- Job: close a service window in the back of a hollow beam. The beam has two alike, one near each end: a motor is reached through one, a belt tensioner through the other, and cables through both.
- Datum: window centre, on the beam's flat rear face.
- Window: 76 mm along the beam, 64 mm high, corners of 5 mm radius.
- Beam wall: 3 mm, with M3 threads right through at ±36 mm along and ±37 mm in height.
- Room on the face: 45 mm from the centre toward the beam's end and 45 mm up or down.
- No load but handling. Indoors, splashes possible, in plain view from behind.
- Removed for service with a screwdriver.
- Needed: 600 a year.

A flat plate laid over the window is enough; a flush, rebated cover would need machining in a wall only 3 mm thick. I cut it from 1.52 mm 5052 sheet by laser, with no bends, and anodise it for the splashes and the look.

The outline is 86 × 84 mm. It laps the window by 5 mm along the beam and 10 mm above and below, where the screws are, and stays inside the 45 mm of room. Corners are rounded to 3 mm for the hands.

Four 3.4 mm holes match the beam's threads, with at least 5 mm from hole centre to edge. M3 × 5 pan-head screws put 3.5 mm through the 3 mm wall, so all of its thread is used and only 0.5 mm stands out inside, clear of the cables.

CAD program (CadQuery, mm):

```python
"""Hatch. The origin is the centre of its outer face; z points into the beam, whose rear face lies at z = SHEET."""

import cadquery as cq

SHEET = 1.52
CLEARANCE = {3: 3.4, 4: 4.5, 5: 5.5, 6: 6.6}
HATCH_SIZE = (86, 84)
HATCH_HOLES = (72, 74)

hatch = (
    cq.Workplane("XY")
    .rect(*HATCH_SIZE)
    .extrude(SHEET)
    .edges("|Z")
    .fillet(3)
)
holes = (
    cq.Workplane("XY")
    .rarray(*HATCH_HOLES, 2, 2)
    .circle(CLEARANCE[3] / 2)
    .extrude(SHEET)
)

result = hatch.cut(holes)
```
